- Seals the lid of a small electronics case inside a prosthetic shin.
- Case rim: 38.4 × 79 mm outside, corners of 4 mm radius, wall 1.5 mm. The lid's rim has the same outline.
- Two screws pull the lid down until it rests on posts inside. The rims then stand 1.3 mm apart, and moulding tolerance changes that a little.
- The two screws are far from the corners, and the thin plastic lid must not bow.
- Leads leave through notches in the rim that are filled with silicone. The leads themselves, up to 2.2 mm thick, stand as much as 0.4 mm above the rim.
- Splashes from any side, -10 to 40 °C.
- Opened now and then for service. 1,500 a year.

Two screws can't press a hard seal evenly round a rim 79 mm long. A soft closed-cell foam can be squeezed far with little force, and its cells let no water through.

The sheet is 2 mm thick. In the 1.3 mm gap it is squeezed to 65% of that, so a rim that is a few tenths low still touches it. Over the thickest leads only 0.9 mm is left, 45%. Soft foam yields that far over so short a stretch, but it keeps a dent there, so a ring that has been opened isn't used again. The ring follows the case's outline, so it is placed by eye and touch. It is 2 mm wide on a 1.5 mm wall. The spare 0.5 mm lies inward, where it forgives a ring that is laid slightly askew and doesn't show.

A flat ring needs no mould: a steel-rule die cuts it from sheet in one stroke. After service it is simply replaced.

CAD program (FreeCAD, mm):

```python
"""Case gasket."""

import FreeCAD as App
import Part
from FreeCAD import Vector

CASE_W = 38.4
CASE_L = 79
CASE_R = 4
GASKET_T = 2
GASKET_W = 2


def rounded_box(w, length, r):
    box = Part.makeBox(w, length, GASKET_T, Vector(-w / 2, -length / 2, 0))
    upright = [e for e in box.Edges if abs(e.CenterOfMass.z - GASKET_T / 2) < 1e-6]
    return box.makeFillet(r, upright)


def case_outline(less=0):
    return rounded_box(CASE_W - 2 * less, CASE_L - 2 * less, CASE_R - less)


gasket = case_outline().cut(case_outline(GASKET_W))

result = gasket
Part.show(result)
```
